A thin rubber wiper at each end of a carriage needs a firm backing that holds it flat and knocks coarse chips off the rail first. We use 3,000 a year, in workshop air.

Heights are from the rail's base, x from its centreline. The rail is 20 mm wide and 9.5 mm high. The resin cover behind the wiper is 29.4 mm wide, runs from height 5 to 21.2, and straddles the rail. Two M1.6 screws with 2.8 mm heads clamp the stack at x ±12.5, height 12. The air cylinder's body is slid in along the rail once the plates are on. It is 20.4 mm wide, reaches height 15.2 and must pass between the legs.

A stop button, 3.5 mm in diameter, comes through at height 18. It stands 0.9 mm beyond the wiper's face and must remain the first thing to touch the end stop. The wiper is bonded to your part. The plate itself must never touch the rail.

This is a flat part with one outline, so I laser-cut it from stainless 304, tumble the edges and coat it with the primer that the rubber bonds to. There is nothing to bend.

The sheet is 0.61 mm thick. That leaves the stop button 0.29 mm proud. The channel is 21 mm wide, which keeps the legs 0.5 mm off each flank of the rail: near enough to push larger chips away, far enough never to scratch it. Only the rubber touches. The channel's top is at height 15.5, so the cylinder's body passes with 0.3 mm to spare above it and on each side.

The outside matches the cover, 29.4 mm wide, with 0.5 mm chamfers at the top and outer leg corners. The 1.8 mm screw holes and the 3.7 mm button hole leave 0.1 mm of play a side, so the plate still stays at least 0.4 mm off the rail.

The model, in FreeCAD:

```python
"""Scraper plate. It lies flat: Y is the height above the rail's base, and the wiper is bonded to the face on z = 0."""

import FreeCAD as App
import Part
from FreeCAD import Vector

HEIGHT = 21.5
STOP_Z = 18  # the stops above the base
LEG_Z = 5
TABLE_CHAMFER = 0.5
CHANNEL_W, CHANNEL_Z, CHANNEL_R = 21, 15.5, 1.5
RECESS_DEPTH = 0.3
DECK_Z = HEIGHT - RECESS_DEPTH
COVER_SCREW_X = 12.5
COVER_SCREW_Z = 12
COVER_W = 29.4
COVER_HOLE = 1.8
SCRAPER_T = 0.61
STOPPER_HOLE = 3.7


def both_sides(half):
    """A section's corners from those of its right half."""
    return [*half, *((-x, z) for x, z in reversed(half))]


def saddle(width, top, thickness):
    """The section that block, covers and scrapers share: a deck on two legs."""
    corners = both_sides([
        (width / 2 - TABLE_CHAMFER, top),
        (width / 2, top - TABLE_CHAMFER),
        (width / 2, LEG_Z + TABLE_CHAMFER),
        (width / 2 - TABLE_CHAMFER, LEG_Z),
        (CHANNEL_W / 2, LEG_Z),
        (CHANNEL_W / 2, CHANNEL_Z),
    ])
    points = [Vector(x, z, 0) for x, z in corners]
    section = Part.Face(Part.makePolygon(points + points[:1]))
    solid = section.extrude(Vector(0, 0, thickness))
    channel_corners = [
        e for e in solid.Edges
        if abs(abs(e.CenterOfMass.x) - CHANNEL_W / 2) < 1e-4 and abs(e.CenterOfMass.y - CHANNEL_Z) < 1e-4
    ]
    return solid.makeFillet(CHANNEL_R, channel_corners)


def end_holes(thickness):
    """The holes for the stopper and the two screws."""
    holes = [Part.makeCylinder(STOPPER_HOLE / 2, thickness + 2, Vector(0, STOP_Z, -1))]
    for x, z in both_sides([(COVER_SCREW_X, COVER_SCREW_Z)]):
        holes.append(Part.makeCylinder(COVER_HOLE / 2, thickness + 2, Vector(x, z, -1)))
    return holes


plate = saddle(COVER_W, DECK_Z, SCRAPER_T)
for hole in end_holes(SCRAPER_T):
    plate = plate.cut(hole)

result = plate
Part.show(result)
```
